- Hangs one corner of a drone's battery tray on a landing leg.
- Leg: 20 mm tube, leaning 20° from the vertical, foot outward. Datum: where its axis meets the level of the tray's top face.
- A 3 mm dowel, 30 mm long, crosses the leg horizontally, 8 mm up the leg from the datum.
- A separate cap closes round the outer side of the leg. Its two M3 screws pass 15.5 mm either side of the axis, 13 mm up the leg.
- The tray lies level. An M4 thumb screw enters it from above, 29.7 mm inboard of the datum. Legs differ a little from one aircraft to the next.
- Load: 230 N downward at the thumb screw in a hard landing.
- Outdoors, -20 to +40 °C; 4,000 a year.

Leg and tray meet at an odd angle, which a moulding can take up in one piece. So this is half a collar with a level tab, in glass-filled nylon, drawn from the mould along the leg, with a slide for the joint face and its groove.

- The collar's wall is about 3 mm. Its joint face stops short of the leg's axis, so the screws can draw it tight.
- Half of the dowel lies in a groove in that face. It carries the load by shape: 230 N on 1.2 x 10 mm of nylon is 19 MPa, so grip on the tube isn't relied on.
- The tab is 15 mm wide and 6 mm thick. At its root, 230 N × 14.7 mm / 90 mm³ = 38 MPa, modest for this nylon by itself. But a sharp corner above the root, on the side in tension, could raise the stress two to three times, to 76-114 MPa, and damp nylon of this kind breaks at about 100 MPa. So the corner has a 2 mm radius, which holds the rise to about 1.3 times, or 49 MPa. With the screw 4 mm farther out, at the slot's end, it is 230 N × 18.7 mm / 90 mm³ × 1.3 = 62 MPa. A flat on the collar above the tab gives the radius a straight run; it makes the wall there up to 5 mm thick.
- A slot in place of a round hole lets the thumb screw find the tray when a leg stands a little off. Its width is set 14 mm above the collar's middle, and its draft narrows it from there: 5.1 mm leaves 4.5 mm at the tab's underside, where 4.5 mm would leave 3.95 mm and an M4 screw would bind. The slot's middle lies at the screw, which has about 4 mm of room either way. With the middle 3 mm farther from the leg, the screw would have only 1.2 mm toward it.
- Nothing reaches below the tab's underside, so the tray seats flat.
- The ears are about 6 mm thick, and their screw holes are drilled in a jig.

The model, in CadQuery:

```python
"""Tray clamp. The inner half, with the level tab on which the tray hangs; z from the collar's middle."""

import math
import cadquery as cq

DRAFT = 1
RIB_DRAFT = 0.6
CLEAR = {3: 3.4, 4: 4.5}                                      # clearance holes
TRACK = 578
FOOT_D = 30
SPLAY = 20
LEG_D = 20
FITTING_D = 25
TEE_GAP = 0.4
TRAY_Z = 329
THUMB_X = 145
TRAY_CLAMP_H = 18
TAB_T = 6
TAB_W = 15
TAB_END = 131
TAB_ROOT, TAB_ROOT_R = 158.3, 2                               # where the tab's top meets the collar's flat, and the radius there
CLAMP_EAR_Y = 15.5
CLAMP_NUT_T = 6.5
CLAMP_PIN, CLAMP_PIN_Z = (3, 30), -4                          # a dowel through the leg carries each collar


def tan(degrees):
    return math.tan(math.radians(degrees))


LEG_FRAME = cq.Location((TRACK / 2, 0, FOOT_D / 2), (0, 1, 0), -SPLAY)


def leg_s(height):
    return (height - FOOT_D / 2) / math.cos(math.radians(SPLAY))


def level(height):
    """A level plane at this height above the floor, as the leg sees it; its origin lies under the body's centre line."""
    return LEG_FRAME.inverse * cq.Location((0, 0, height))


TRAY_CLAMP_S = leg_s(TRAY_Z) + TRAY_CLAMP_H / 2 + 3
CLAMP_EARS = [(side * CLAMP_EAR_Y, 1) for side in (-1, 1)]
CLAMP_LOW = -TRAY_CLAMP_H / 2 - 5


def clamp_half(thick, z0, z1):
    """Half a collar with two ears, toward -x; the gap lets the screws draw it onto the leg."""
    r = FITTING_D / 2 + 0.6
    gap = TEE_GAP - 0.2
    ear = CLAMP_EAR_Y + 4.8
    y = math.sqrt(r**2 - thick**2)
    return (
        cq.Workplane("XY", origin=(0, 0, z0))
        .moveTo(-gap, ear)
        .lineTo(-thick, ear)
        .lineTo(-thick, y)
        .threePointArc((-r, 0), (-thick, -y))
        .lineTo(-thick, -ear)
        .lineTo(-gap, -ear)
        .close()
        .extrude(z1 - z0, taper=RIB_DRAFT)
    )


def pin_seat():
    """The dowel lies between the halves, which shut it in."""
    d, length = CLAMP_PIN
    return cq.Workplane("XZ").center(0, CLAMP_PIN_Z).circle(d / 2).extrude(length / 2 + 0.3, both=True)


TAB_PLANE = cq.Plane(cq.Location((0, 0, -TRAY_CLAMP_S)) * level(TRAY_Z))
drilled = True

half, low = TRAY_CLAMP_H / 2, CLAMP_LOW
end, slot_x = (TAB_PLANE.toWorldCoords((x, 0, TAB_T / 2)).x for x in (TAB_END, THUMB_X))
# the tab's top and the collar's flat, seen from the side; of the rounded corners only the one at the root shows
far, root = (TAB_PLANE.toWorldCoords((x, 0, TAB_T)) for x in (TAB_END - 20, TAB_ROOT))
side_view = (
    cq.Workplane("XZ")
    .polyline([
        (far.x, far.z),
        (root.x, root.z),
        (root.x + 30 * tan(DRAFT), root.z + 30),
        (0, root.z + 30),
        (0, low - 10),
        (far.x, low - 10),
    ])
    .close()
    .extrude(20, both=True)
    .edges("|Y")
    .fillet(TAB_ROOT_R)
)
tab = (
    cq.Workplane("XY", origin=((end - 5) / 2, 0, low))
    .placeSketch(cq.Sketch().rect(-5 - end, TAB_W).vertices().fillet(3))
    .extrude(half - low, taper=DRAFT)
    .intersect(side_view)
)
# the slot takes up the legs' scatter; 0.6 wider here, for what its draft takes by the tab's underside
slot_w = CLEAR[4] + 0.6
slot = (
    cq.Workplane("XY")
    .center(slot_x, 0)
    .slot2D(9 + slot_w, slot_w)
    .extrude(half + 5 - low, taper=DRAFT)
    .mirror("XY")
    .translate((0, 0, half + 5))
)
below = cq.Workplane(TAB_PLANE).workplane(offset=-30).box(TRACK, 100, 30, centered=(False, True, False))
leg = cq.Workplane("XY", origin=(0, 0, low)).circle(LEG_D / 2).extrude(half - low)

clamp = (
    clamp_half(CLAMP_NUT_T, low, half)
    .union(tab)
    .cut(below)
    .cut(leg)
    .cut(slot)
    .cut(pin_seat())
)
if drilled:
    clamp = clamp.cut(cq.Workplane("YZ").pushPoints(CLAMP_EARS).circle(CLEAR[3] / 2).extrude(-20))

result = clamp
```
